- Guides a support foot's post at the front corner of a tracked machine. Two are used so; two more are fixed at the rear corners as plugged sockets of the same bore.
- The post is a round tube, 31.75 mm in diameter, that slides by hand. Its foot plate, 6.35 mm thick, must rise 200 mm from the ground.
- At the front the part swings in a fork with a 42.3 mm gap. Its hinge sleeve, 19.05 mm in diameter, is welded on behind. The sleeve's axis is 30.2 mm behind the post's and 396 mm above the ground. For travel the part swings forward and up by 90°, until its upper end meets a stop that begins 10.5 mm behind the sleeve's axis.
- A 12 mm lock pin crosses 26.9 mm ahead of the post's axis.
- A threaded boss for the clamp screw is welded on behind, near the lower end; its pilot is 12 mm in diameter and 4 mm long.
- Load: up to 0.75 kN along the post.
- Mud and rain; 240 a year.

Fork, hinge sleeve and lock pin leave room for a tube of 41.275 mm outside diameter: 0.5 mm on each side in the fork, and 0.3 mm to the pin. With a 4.5 mm wall its bore is 32.3 mm, so the post slides with about 0.5 mm of play, even when muddy. The same wall hides the boss's 4 mm pilot, which therefore never catches the post.

The part is sawn 200 mm long from S235 tube. It hangs from 210 to 410 mm above the ground. Its lower end lets the foot plate rise a little over 200 mm, and its upper end covers the hinge sleeve's full height for welding. That end stands 14 mm above the sleeve's axis, so it reaches 3.5 mm over the stop when the part is swung up.

The only other feature is a 12.1 mm hole through one wall, 20 mm above the lower end, which locates the boss. The clamp screw then presses the post where it leaves the tube. Paint goes on after welding.

The part in CadQuery (millimetres):

```python
"""Foot tube.

Origin: the middle of its lower end, 210 mm above the ground. z points up, and x to the machine's rear, so AHEAD here is the side of the boss and the hinge sleeve.
"""

import cadquery as cq

FOOT_TUBE_D = 41.275
FOOT_TUBE_WALL = 4.5
FOOT_TUBE_L = 200
FOOT_SCREW_H = 20

FOOT_BOSS_STEPS = [(12, 4), (20, 10)]
FOOT_BOSS_HOLE = FOOT_BOSS_STEPS[0][0] + 0.1

tube = (
    cq.Workplane("XY")
    .circle(FOOT_TUBE_D / 2)
    .circle(FOOT_TUBE_D / 2 - FOOT_TUBE_WALL)
    .extrude(FOOT_TUBE_L)
)
boss_hole = (
    cq.Workplane("YZ", origin=(0, 0, FOOT_SCREW_H))
    .circle(FOOT_BOSS_HOLE / 2)
    .extrude(FOOT_TUBE_D)
)

result = tube.cut(boss_hole)
```
